One shaft joins rotor and propeller in each motor of a racing quadcopter; it turns at 28,000 rpm with 0.155 N m and 13 N of upward thrust, and 6,000 are made a year. Heights are from the motor's mounting face: two bearings of 4 mm bore sit at 1.5 to 5.5 and 8.5 to 12.5 mm, with inner rings 5.6 mm across, and the aluminium rotor top has a 5 mm bore from 14 to 17.2 mm, its lower edge chamfered 0.3 mm to a mouth of 5.6 mm. On that top stand a propeller hub 7 mm high and an M5 lock nut 5 mm high, tightened to an estimated 2 kN. From below, an M2.5 screw 5 mm long with a 0.5 mm washer holds the rotor in, and squeezes an O-ring into a 0.9 mm gap under the lower bearing.

Bearing fit and nut pull settle the material: 420 stainless is turned, hardened, then ground on the 3.99 mm journal. A groove 0.7 mm wide at its upper end lets the grinding wheel run out.

A 5.6 mm collar rests on the upper inner ring only. Above it a 7.5 mm flange squares the rotor top and takes the nut's pull: 2,000 N on about 20 mm² is 100 MPa, which 7075 aluminium bears. The seat above is 0.03 mm oversize and knurled, so that tightening the nut doesn't turn the shaft in the rotor.

The stud ends 13 mm over the propeller's seat, 1 mm through the nut. A 2.6 mm bore, 15 mm deep, saves weight and leaves about 7.4 mm² under the thread, so 270 MPa. The lower end stops at 0.6 mm, so the washer meets the shaft and the O-ring's gap is fixed at 0.9 mm.

CAD program (build123d, mm):

```python
"""Motor shaft. The knurl that carries the nut's tightening torque into the bell is drawn plain"""

import math
from build123d import *

DRILL_POINT = 140
BEARING_BORE = 4
BEARING_INNER_D = 5.6
BEARING_Z = (1.5, 8.5)
PRELOAD_GAP = 0.9
TUBE_TOP = 12.5
LEAD_IN = 0.3
SEAT_Z = 17.2
HUB_Z = 14
SHAFT_D, SHAFT_PRESS, SHAFT_PLAY, SHAFT_TOP = 5, 0.03, 0.01, SEAT_Z + 13  # standard M5 propeller shaft, over a thread longer than hub and nut
SHAFT_FLANGE_D, SHAFT_FLANGE_Z = 7.5, 12.9  # squares the bell and takes the nut's pull, clear of the bearing's outer ring
SHAFT_BORE = 2.6
SHAFT_BORE_DEPTH = 15
SHAFT_END = BEARING_Z[0] - PRELOAD_GAP  # the retaining screw draws its washer against this end, not against the bearing
SHAFT_RELIEF = (3.8, 0.7)
RETAINER_D = 2.5
RETAINER_CORE = 2.05
RETAINER_THREAD = 6


def turned(profile):
    """The half section of a round piece from points (radius, z), to revolve about z."""
    with BuildSketch(Plane.XZ) as sketch:
        with BuildLine():
            Polyline(profile, close=True)
        make_face()
    return sketch.sketch


def point_depth(diameter):
    return diameter / 2 / math.tan(math.radians(DRILL_POINT / 2))


journal, collar, seat, stud = (BEARING_BORE - SHAFT_PLAY) / 2, BEARING_INNER_D / 2, (SHAFT_D + SHAFT_PRESS) / 2, SHAFT_D / 2
low, floor, neck, run_out = SHAFT_END, SHAFT_TOP - SHAFT_BORE_DEPTH, SHAFT_RELIEF[0] / 2, TUBE_TOP - SHAFT_RELIEF[1]
profile = [(RETAINER_D / 2, low), (journal - 0.2, low), (journal, low + LEAD_IN), (journal, run_out), (neck, run_out), (neck, TUBE_TOP),
           (collar, TUBE_TOP), (collar, SHAFT_FLANGE_Z), (SHAFT_FLANGE_D / 2, SHAFT_FLANGE_Z), (SHAFT_FLANGE_D / 2, HUB_Z), (seat, HUB_Z),
           (seat, SEAT_Z - LEAD_IN), (stud, SEAT_Z), (stud, SHAFT_TOP - 0.5), (stud - 0.5, SHAFT_TOP), (SHAFT_BORE / 2, SHAFT_TOP), (SHAFT_BORE / 2, floor),
           (RETAINER_CORE / 2, floor - point_depth(SHAFT_BORE - RETAINER_CORE)), (RETAINER_CORE / 2, low + RETAINER_THREAD), (RETAINER_D / 2, low + RETAINER_THREAD)]
with BuildPart() as shaft:
    revolve(turned(profile), Axis.Z)

result = shaft.part
```
